A quadcopter's motor pod is open underneath. This part closes it, and carries the speed controller and a navigation light. We need 200 a year.

Datum: motor axis; the hub lies toward -x.
- Opening: 70 mm across, with a bay 23 wide that ends at x = -51.5. The pod's rim is 74 across, and its neck is 30 wide and ends at x = -54.
- M3 threads in the pod at (32, 0) and (-16, ±27.7).
- Controller: 44 x 30 mm, centred on (3, 0), with M3 threads at (3, ±10). Its heat has to leave through this part.
- Light: an 18 mm lens looks down at (-40, 0); its 21 mm flange stays inside.
- Cooling air for the motor above enters here.
- The pilot takes it off with a hex key.

The controller needs a metal face to shed its heat, and everything lies in one plane. A flat 2 mm sheet of 6061, cut by laser, does the job without a bend.

The outline follows the pod: a 72 mm disc with a 27 mm wide tail over the light's bay. It overlaps the opening by 1 mm round the disc and 2 mm round the tail, and stays inside the rim.

The lens drops through an 18.4 mm hole until its flange rests on the sheet. Five 3.4 mm holes take the M3 screws, three into the pod and two into the controller. Air enters by four slots, 22 x 3 mm, about 256 mm² in all. They lie at y = ±20 and ±26, beside the controller, which ends at y = ±15 and would otherwise cover them.

The model, in build123d:

```python
"""Pod cover."""

import math
from build123d import *

CLEAR = {2: 2.4, 2.5: 2.9, 3: 3.4, 4: 4.5}  # ISO 273 medium


def ring(r, count, start=0):
    return [(r * math.cos(a), r * math.sin(a)) for a in (math.radians(start + 360 * k / count) for k in range(count))]


COVER_SCREWS = ring(32, 3)
COVER_T = 2
COVER_D = 72
COVER_VENTS, COVER_VENT = [(6, y) for y in (-26, -20, 20, 26)], (22, 3)  # cooling air comes in here
LIGHT_X = -40
LIGHT_D = 18
LIGHT_ROOM = 23
ESC_SCREWS = [(3, -10), (3, 10)]


def round_holes(points, d, mode=Mode.SUBTRACT):
    with Locations(*points):
        Circle(d / 2, mode=mode)


with BuildPart() as cover:
    with BuildSketch():
        Circle(COVER_D / 2)
        with Locations((LIGHT_X / 2, 0)):
            SlotCenterToCenter(-LIGHT_X, LIGHT_ROOM + 4)
        round_holes([(LIGHT_X, 0)], LIGHT_D + 0.4)
        round_holes(COVER_SCREWS + ESC_SCREWS, CLEAR[3])
        with Locations(*COVER_VENTS):
            SlotOverall(*COVER_VENT, mode=Mode.SUBTRACT)
    extrude(amount=COVER_T)

result = cover.part
```
